One blade of a two-bladed drone propeller that turns clockwise seen from above, 762 mm across with 203 mm of pitch, is to be designed for 12,000 pieces a year. Its upright pivot stands 36 mm from the shaft: a 6 mm pin in a bronze bush, 12 mm outside and 6 long, between flat washers 6 mm apart; a 38 mm hub boss stands round the shaft, and the blade must fold by 90° to either side. It lifts up to 74 N, pulls outward with 2.5 kN at full speed, and meets spray, dust and the odd stalk.

A twisted aerofoil in these numbers is moulded. Glass-filled nylon is tough enough for stalks and takes the shape without finishing.

The root is 6 mm thick and 33 mm wide. Its rounded end has a radius of 16.5 mm, which passes the hub's boss with 0.5 mm to spare. The bush presses into an 11.98 mm hole. It spreads the pull to 2,500 / (12 x 6) = 35 MPa, and the section beside it has 2,500 / (21 x 6) = 20 MPa.

From the root the blade widens to 67 mm at 125 mm radius, where it has its full pitch, then narrows to 12 mm at the tip. Thickness falls from 5.8 to 1.4 mm, because lift bends the shank hardest. The trailing edge keeps 0.9 mm so that the mould fills. Bending of the shank at full lift has to be proved by test.

CAD program (CadQuery, mm):

```python
"""Blade CW. The origin is on the pivot's axis, halfway through the root and 36 mm from the shaft; the blade points to +x, and BLADE_ROWS gives radii from the shaft."""

import math
import cadquery as cq

BLADE_PIVOT = 36
ROOT_T = 6
ROOT_R = 16
BUSH_D, BUSH_GRIP = 12, 0.02  # spreads the blade's 2.5 kN over its eye
PROP_D, PROP_PITCH, CAMBER = 762, 203, 0.06  # the camber, as a share of the chord
BLADE_ROWS = ((53, 16, -16, 5.8, 0, 0), (64, 17, -19, 5.7, 0.2, 0.3), (80, 20, -29, 5.2, 0.55, 0.8), (100, 24, -39, 4.6, 0.85, 1), (125, 25, -42, 4.4, 1, 1), (160, 24, -39, 4.2, 1, 1),
              (210, 23, -35, 3.8, 1, 1), (270, 20, -28, 3.1, 1, 0.7), (330, 15, -20, 2.4, 1, 0.4), (362, 10, -15, 1.9, 1, 0.2), (PROP_D / 2, 2, -10, 1.4, 1, 0))
BLADE_EDGE = 0.9


def blade_line(row, hand, side):
    """Points from leading to trailing edge: side 1 on the back, -1 on the face, 0 on the camber line."""
    radius, lead, trail, thick, share, rise = row
    chord, slope, points = lead - trail, share * PROP_PITCH / (2 * math.pi * radius), []
    for k in range(7):
        u = (k / 6) ** 2
        swell = (1 - share) * 2.6 * (1 - u) * (0.4 * math.sqrt(u) + u) + share * 2.6 * math.sqrt(u) * (1 - u)  # oval at the shank, aerofoil further out
        camber = rise - slope * chord * u + 4 * CAMBER * share * chord * u * (1 - u)
        points.append(cq.Vector(radius - BLADE_PIVOT, hand * (lead - chord * u), camber + side * (BLADE_EDGE + (thick - BLADE_EDGE) * swell) / 2))
    return points


hand = -1

sections = []
for row in BLADE_ROWS:
    back, face = blade_line(row, hand, 1), blade_line(row, hand, -1)
    curves = [cq.Edge.makeSpline(points, parameters=list(range(len(points)))) for points in (back, face)]
    outline = cq.Wire.assembleEdges([curves[0], cq.Edge.makeLine(back[-1], face[-1]), curves[1], cq.Edge.makeLine(face[0], back[0])])
    sections.append(cq.Face.makeFromWires(outline))
blade = cq.Solid.makeLoft([section.outerWire() for section in sections])

shank = BLADE_ROWS[0][0] - BLADE_PIVOT + 1
root_r = ROOT_R + 0.5
result = (
    cq.Workplane("XY")
    .moveTo(0, root_r)
    .threePointArc((-root_r, 0), (0, -root_r))
    .lineTo(shank, -root_r)
    .lineTo(shank, root_r)
    .close()
    .extrude(ROOT_T / 2, both=True, taper=2)
    .union(blade)
    .moveTo(0, 0)
    .circle((BUSH_D - BUSH_GRIP) / 2)
    .cutThruAll()
)
```
